- Closes the back of a small lithium battery pack for good. This end sticks out of the drone, where fingers hold it.
- Datum: the pack's front face, z toward the rear; mm.
- Overall pack length is limited to 30.
- The sleeve ends at z 28.2: about 20.9 × 8.9 outside with rounded corners, wall just over 1, and a ridge for welding.
- The pouch cell, 18 × 6 in section and 5 g, nominally ends at z 26.6 and may be 0.5 longer. A foam cushion, 12 × 4 × 3 uncompressed, is stuck inside this part and presses on the cell.
- Nothing hard may touch the pouch, even in a crash.
- 200,000 packs a year.

Cell length varies, so the cap's main task is to leave depth for the cushion. It is hollow down to z 28.9, which leaves 2.3 mm for foam behind a nominal cell and 1.8 mm behind the longest one. The 3 mm cushion stays compressed in both cases. The remaining end wall is 1.1 mm.

A lip runs right round and enters the sleeve by 0.8 mm, with 0.05 mm of play, so the seam lines up before welding. Its end is at z 27.4, which is 0.3 mm behind the longest cell, and its edge is chamfered to find the sleeve.

With the cushion alone, the lip could hit the pouch in a crash. Its opening is about 16.5 × 4.5, so it stands behind the rim of the 18 × 6 cell. At 200 g the cell pushes back with 10 N, or 0.2 N/mm² on the cushion's 48 mm², and soft foam then gives more than the 0.3 mm that is left. The cushion's designer is therefore asked for a second piece: a soft foam sheet of 18 × 6 × 0.5, with its corners rounded by 2.4 like the cell's, stuck on the cell's rear end. It covers the whole rim and moves with the cell, so that foam always lies between pouch and lip. No pack may be welded shut without it. The longest cell squeezes the sheet to 0.3 mm at the lip, and sheet and cushion together from 3.5 to 1.8 mm in the hollow.

The outside continues the sleeve's outline, and the rear edge is rounded by 0.4 mm for the fingers. ABS welds to an ABS sleeve. The mould parts at the seam, and the shape needs no slides.

CAD program (FreeCAD, mm):

```python
"""Pack rear cap."""

import math
import FreeCAD as App
import Part
from FreeCAD import Vector

FINE_DRAFT = 0.5
PACK_W, PACK_H, PACK_R, PACK_L, PACK_CAP_L = 21, 9, 3.7, 30, 1.8
PACK_WALL = 1.1
LIP_L = 0.8
LIP_PLAY = 0.05
CATCH_AT = 24.2


def tan(degrees):
    return math.tan(math.radians(degrees))


def pack_outline(z, less):
    """The pack's rounded rectangle at height z, smaller by so much on every side."""
    x, y, r = PACK_W / 2 - PACK_R, PACK_H / 2 - PACK_R, PACK_R - less
    centres = [Vector(x, y, z), Vector(-x, y, z), Vector(-x, -y, z), Vector(x, -y, z)]
    arcs = [Part.makeCircle(r, c, Vector(0, 0, 1), 90 * i, 90 * i + 90) for i, c in enumerate(centres)]
    edges = []
    for arc, following in zip(arcs, arcs[1:] + arcs[:1]):
        start = arc.valueAt(arc.LastParameter)
        end = following.valueAt(following.FirstParameter)
        edges += [arc, Part.makeLine(start, end)]
    return Part.Wire(edges)


def pack_body(z0, z1, depth=0):
    """A length of the pack's outside, which is widest at the catch; or of the surface so deep under it."""
    levels = [z0, CATCH_AT, z1] if z0 < CATCH_AT < z1 else [z0, z1]
    outlines = [pack_outline(z, depth + abs(z - CATCH_AT) * tan(FINE_DRAFT)) for z in levels]
    return Part.makeLoft(outlines, True, True)


def pack_room(z0, z1, depth=PACK_WALL):
    """The inside of the pack, which widens all the way to the rear"""
    outlines = [pack_outline(z, depth + (CATCH_AT - z) * tan(FINE_DRAFT)) for z in (z0, z1)]
    return Part.makeLoft(outlines, True, True)


def make_pack_rear_cap():
    seam = PACK_L - PACK_CAP_L
    cap = pack_body(seam, PACK_L)
    cap = cap.makeFillet(0.4, [e for e in cap.Edges if e.CenterOfMass.z > PACK_L - 0.01])
    lip = pack_room(seam - LIP_L, seam, PACK_WALL + LIP_PLAY)  # lip that locates it in the sleeve; a foam sheet on the cell keeps the pouch off it
    lip = lip.makeChamfer(0.25, [e for e in lip.Edges if e.CenterOfMass.z < seam - LIP_L + 0.01])
    cap = cap.fuse(lip)
    return cap.cut(pack_body(seam - LIP_L, PACK_L - PACK_WALL, 2 * PACK_WALL))


result = make_pack_rear_cap()
Part.show(result)
```
